We need runners for a 14 kg battery that a technician slides sideways into a cleaning robot. The battery is 380 mm long in the sliding direction, 168 mm wide and 134 mm high.

Heights are from the top of the chassis plate. The battery enters over a body sill 13 mm up. The underside of a steel shelf is 151 mm up. Two runners carry it, 60 mm either side of its middle, standing on the 4.76 mm chassis plate. When the battery is home, a bracket stands against each end of it. The space is dry in normal use, but a leak can reach it. That makes 3,000 runners a year.

The height decides this part. The battery must clear a 13 mm sill, and 134 mm of battery under a 151 mm shelf leaves 17 mm. A 15 mm rail splits the difference, with 2 mm over the sill and 2 mm under the shelf.

A strip of 4.76 mm mild steel on edge is enough for 7 kg each, and laser cutting gives the height directly with no bend. It is 370 mm long, 5 mm short of the battery at each end, so it stays clear of the end brackets. The upper corners are rounded to 6 mm, so the battery rides up instead of catching.

Two 14 mm tabs, 280 mm apart, drop into slots in the chassis and hold the rail square for welding. They are 2.5 mm deep, so they don't come through the plate. The rail is powder coated with the frame.

The part in build123d (millimetres):

```python
"""Battery rail. The battery slides on two of them, 2 mm above the sill of the body's side opening. Here x runs along the rail, and y is the height above the top of the chassis plate."""

import math
from build123d import *

UP = (0, 0, 1)
DOWN = (0, 0, -1)
BEHIND = (1, 0, 0)
LEFT = (0, -1, 0)
RIGHT = (0, 1, 0)
SIDES = (-1, 1)
PLAN = Plane.XY
SHEET = 3.04
PLATE = 4.76
THICK = 12.7
TAB = 14
TAB_DEPTH = 2.5
FOOT_Z = 209
WELL_X = -228
WELL_Y = 220
UNDER_Z = FOOT_Z - PLATE
BUMPER_BRACKET_PITCH = 36
BUMPER_BRACKET_X = WELL_X + BUMPER_BRACKET_PITCH / 2
BULKHEAD_X = -171
SHELF_Z = 363
BATTERY_Z = 224
BATTERY_SIZE = (168, 380, 134)
WHEEL_R = 85
SWIVEL_X = -298
LINK_Y, SIDE_PLAY = 57.5, 1  # only for the tabs of another piece
CRADLE_Y = LINK_Y + 1 + SIDE_PLAY
LUG_PIN = 37
ARM_Z = 150


def both(half, axis=0):
    """A whole outline from its half, mirrored in the coordinate given."""
    return half + [tuple(-v if k == axis else v for k, v in enumerate(corner)) for corner in half[::-1]]


def cornered(corners, grow=0):
    """The face inside corners (u, v, radius), grown all round."""
    points = [Vector(u, v) for u, v, _ in corners]
    hand = math.copysign(1, sum(a.cross(b).Z for a, b in zip(points, points[1:] + points[:1])))
    turns = []
    for k, point in enumerate(points):
        into, onward = (point - points[k - 1]).normalized(), (points[(k + 1) % len(points)] - point).normalized()
        point += (into + onward).cross(Vector(0, 0, hand)) * grow / (1 + into.dot(onward))
        radius = max(corners[k][2] + grow * math.copysign(1, into.cross(onward).Z * hand), 0) if corners[k][2] else 0
        half = math.acos(into.dot(onward)) / 2
        turns.append((point - into * radius * math.tan(half), point + (onward - into).normalized() * radius * (1 / math.cos(half) - 1), point + onward * radius * math.tan(half)))
    edges = []
    for before, turn in zip(turns[-1:] + turns, turns):
        edges += [Edge.make_line(before[2], turn[0])] if (before[2] - turn[0]).length > 1e-4 else []
        edges += [Edge.make_three_point_arc(*turn)] if (turn[0] - turn[2]).length > 1e-4 else []
    return Face(Wire(edges))


def slab(corners, plane, start, end, grow=0):
    """An outline on a plane, drawn out from start to end along the plane's normal."""
    return Solid.extrude(plane.offset(start) * cornered(corners, grow), plane.z_dir * (end - start))


def block(x0, x1, y0, y1, z0, z1):
    return Solid.make_box(abs(x1 - x0), abs(y1 - y0), abs(z1 - z0), Plane((min(x0, x1), min(y0, y1), min(z0, z1))))


def seat(point, way=UP, across=None):
    """A place whose z points along way: into the piece, for a tab."""
    return Location(Plane(point, x_dir=across, z_dir=way))


LEG_SIZE = (100, 50)
UPRIGHT_H = SHELF_Z - SHEET - FOOT_Z
TABS = {"leg": [seat((side * (LEG_SIZE[0] - PLATE) / 2, -35, UNDER_Z - WHEEL_R), DOWN, RIGHT) for side in SIDES], "cradle": [seat((SWIVEL_X, side * (CRADLE_Y + PLATE / 2), UNDER_Z), DOWN, BEHIND) for side in SIDES],
        "hanger": [seat((-10, UNDER_Z - ARM_Z, PLATE / 2), LEFT, BEHIND)], "bulkhead": [seat((BULKHEAD_X + PLATE / 2, side * 150, FOOT_Z), UP, RIGHT) for side in SIDES],
        "upright's foot": [seat((side * 130, 0, PLATE / 2), RIGHT, BEHIND) for side in SIDES], "upright's head": [seat((side * 60, UPRIGHT_H, PLATE / 2), LEFT, BEHIND) for side in SIDES],
        "rail": [seat((side * 140, 0, 0), RIGHT, BEHIND) for side in SIDES], "stop": [seat((0, 0, PLATE / 2), RIGHT, BEHIND)],
        "hanging lug": [seat((0, 10, 0), BEHIND, RIGHT)], "lifting lug": [seat((0, -LUG_PIN, 0), RIGHT, BEHIND)],
        "bumper bar": [seat((BUMPER_BRACKET_X, side * (WELL_Y - PLATE), THICK / 2), (0, -side, 0), BEHIND) for side in SIDES]}


def tabs(name, thickness=PLATE):
    return [at * block(-TAB / 2, TAB / 2, -thickness / 2, thickness / 2, -TAB_DEPTH, 1) for at in TABS[name]]


with BuildPart() as rail:
    add(slab(both([(BATTERY_SIZE[1] / 2 - 5, 0, 0), (BATTERY_SIZE[1] / 2 - 5, BATTERY_Z - FOOT_Z, 6)]), PLAN, -PLATE / 2, PLATE / 2))
    add(tabs("rail"))

result = rail.part
```
